Design the sliding bolt that locks the flexing wrist of an artificial hand against 5 N m; 100 are needed a year. Measured from the hand's middle plane, it slides in windows 2.95 mm wide and 5.4 mm high through two fixed lugs, 11.8 to 15.8 mm out on each side, centred 13.1 mm below the wrist axis. Turning cheeks stand 16 to 18.5 mm out. Their rim has 13 mm radius, with 3.05 mm notches that are straight down to 10.5 mm radius, and end horns of 14.6 mm radius. Moving 3.6 mm toward the thumb must free both cheeks, while the horns still find a stop. A 2 mm cross pin, 10.8 mm out on the little-finger side, takes the return spring. A 2.4 mm detent ball presses on the palm-side face, 4.2 mm out on the thumb side. Push buttons, 10 mm across and centred 10.65 mm below the wrist axis, seat 22.3 mm out on the little-finger side and 20.2 mm on the thumb side.

Both cheeks must lock and release together, so one flat bar carries two teeth with a gap beside each. Stainless 420 is laser-cut, machined, hardened and ground to 2.9 mm, which leaves 0.15 mm in the notches and 0.05 mm in the windows, together 1.0° of rock.

- **Load:** 5 N m at 11.75 mm radius gives 213 N a cheek.
- **Web:** 2.35 mm of height remains under the gaps. It clears the rim by 0.35 mm but stands in the horns' way, so it ends the travel when unlocked.
- **Weakest section under the lock's load:** the web at the thumb-side lug sees 213 × 1.65 / 3.1 = 113 MPa in bending and about 170 MPa in twist, low for hardened steel.
- **Lead-ins:** 0.5 mm at 45° on both flanks let the spring drive the teeth into a notch that comes by.
- **Detent:** two countersunk dimples, 3.6 mm apart, mark locked and free.

The ends are cut down to 4.1 mm tabs, which enter the buttons by 1 mm. On the little-finger side this cut runs under the end of the gap and leaves a neck 1.27 mm high: a push of 50 N on the button's upper edge, 8.3 mm above it, bends it at 50 × 8.3 / 0.78 = 530 MPa, which hardened 420 bears. A 3.5 mm tab would leave a neck only 0.68 mm high, which the same push bends at 50 × 8 / 0.22 = 1,800 MPa and breaks. Both tabs are alike, so that one kind of button serves. The button's designer is asked for a socket 1 mm deep, from 0.25 mm above the button's centre to 4.05 mm below it; this keeps 0.6 mm of wall at the button's rim, which a deeper socket would thin.

The model, in build123d:

```python
"""Lock bolt. x runs from the hand's middle plane toward the thumb, y from the windows' centre toward the wrist axis, z from the bolt's back face toward the palm.
Hardened and greased; it stands in a notch of each cheek. Pushed from the little-finger side it frees the wrist, and the detent parks it.
Pushed off the detent from the thumb side, it is held against the cheeks by its spring, and snaps into the next notch that comes by."""

from collections import namedtuple
from build123d import *

Z = Vector(0, 0, 1)
PITCH = {2: 0.4, 2.5: 0.45, 3: 0.5}
BOND = 0.05
LUG_IN = 11.8
CHEEK_IN = 16
CHEEK_OUT = 18.5
BOLT_T = 2.9
BOLT_HEIGHT = 5.2
BOLT_WEB = 2.35
LOCK_TRAVEL = 3.6
BOLT_LEAD_IN, BOLT_TAB = 0.5, 4.1  # on both flanks of each tooth; height of the ends that carry the buttons, which leaves a sound neck under the gap
BOLT_FACES, BOLT_PIN, DIMPLE_D = (-22.3, 20.2), (2, 12), 1.9  # where the buttons sit; the pin that takes the lock's spring and ends the bolt's travel
BUTTON_SOCKET = 1  # how far the tabs enter the buttons
LOCK_DETENT_Y = 4.2


def toward(at, along):
    """A place whose z points along."""
    return Plane(origin=at, z_dir=along).location


def side(x, z, y=0):
    return Vector(x, y, z)


Bore = namedtuple("Bore", "at along d depth kind sink", defaults=("drill", 0))  # kind: drill, ream or tap; sink: countersink's diameter


def pilot(bore):
    """Diameter and depth of the drill that goes first."""
    if bore.kind == "tap":
        return round(bore.d - PITCH[bore.d], 2), bore.depth + 2 * PITCH[bore.d]
    return (round(bore.d - 0.2, 1), bore.depth + 0.6) if bore.kind == "ream" else (bore.d, bore.depth)


def drill(bores):
    """Cuts the holes into the part being built, each with its drill's point."""
    tools = []
    for bore in bores:
        d, depth = pilot(bore)
        mouth = [(bore.sink / 2 + 0.01, -0.01), (bore.d / 2, (bore.sink - bore.d) / 2)] if bore.sink else [(bore.d / 2, -0.01)]
        steps = [(bore.d / 2, bore.depth)] + [(d / 2, bore.depth), (d / 2, depth)] * (bore.kind != "drill")
        section = Face(Wire.make_polygon([side(*p) for p in [(0, -0.01), *mouth, *steps, (0, depth + 0.3 * d)]]))
        tools.append(toward(bore.at, bore.along) * Solid.revolve(section, 360, Axis.Z))
    for tool in tools:
        add(tool, mode=Mode.SUBTRACT)


def rounded(plane, *corners):
    """A sketch through corners (u, v), or (u, v, radius)."""
    with BuildSketch(plane) as sketch:
        points = [corner[:2] for corner in corners]
        clockwise = sum(a[0] * b[1] - a[1] * b[0] for a, b in zip(points, points[1:] + points[:1])) < 0
        Polygon(*(points[::-1] if clockwise else points), align=None)
        for u, v, radius in (corner for corner in corners if len(corner) == 3):
            fillet(sketch.vertices().sort_by_distance((u, v, 0))[0], radius)
    return sketch.sketch


BOLT_PIN_Y = BOLT_PIN[0] / 2 - LUG_IN
BOLT_HOLES = [Bore(Vector(BOLT_PIN_Y, 0, BOLT_T), -Z, BOLT_PIN[0] + BOND, BOLT_T + 0.5), *(Bore(Vector(LOCK_DETENT_Y - shift, 0, BOLT_T), -Z, 1, 1, sink=DIMPLE_D) for shift in (0, LOCK_TRAVEL))]
BOLT_TEETH = (-CHEEK_OUT - 0.1, CHEEK_IN - 0.1)  # their leading edges

low, high, web, tab = -BOLT_HEIGHT / 2, BOLT_HEIGHT / 2, BOLT_WEB - BOLT_HEIGHT / 2, BOLT_HEIGHT / 2 - BOLT_TAB
(near, far), first, last = BOLT_FACES, BOLT_FACES[0] - BUTTON_SOCKET, BOLT_FACES[1] + BUTTON_SOCKET
gaps = [corner for edge, back in zip(BOLT_TEETH, (near, CHEEK_IN - 0.4 - LOCK_TRAVEL)) for corner in ((back, high), (back, web, 0.5), (edge, web, 0.5), (edge, high))]
with BuildPart() as part:
    extrude(rounded(Plane.XY, (first, high), *gaps, (last, high), (last, tab), (far - 0.5, tab, 0.3), (far - 0.5, low), (near + 0.5, low), (near + 0.5, tab, 0.3), (first, tab)), amount=BOLT_T)
    for face, inward in ((0, 1), (BOLT_T, -1)):
        with BuildSketch(Plane.XY.offset(face)) as mouths:
            for edge in BOLT_TEETH:
                SlotCenterPoint((edge - 0.5, high), (edge - 0.5, web + 0.5), 1 + 2 * BOLT_LEAD_IN)
        extrude(amount=inward * (BOLT_LEAD_IN + 0.05), taper=45, mode=Mode.SUBTRACT)
    drill(BOLT_HOLES)

result = part.part
```
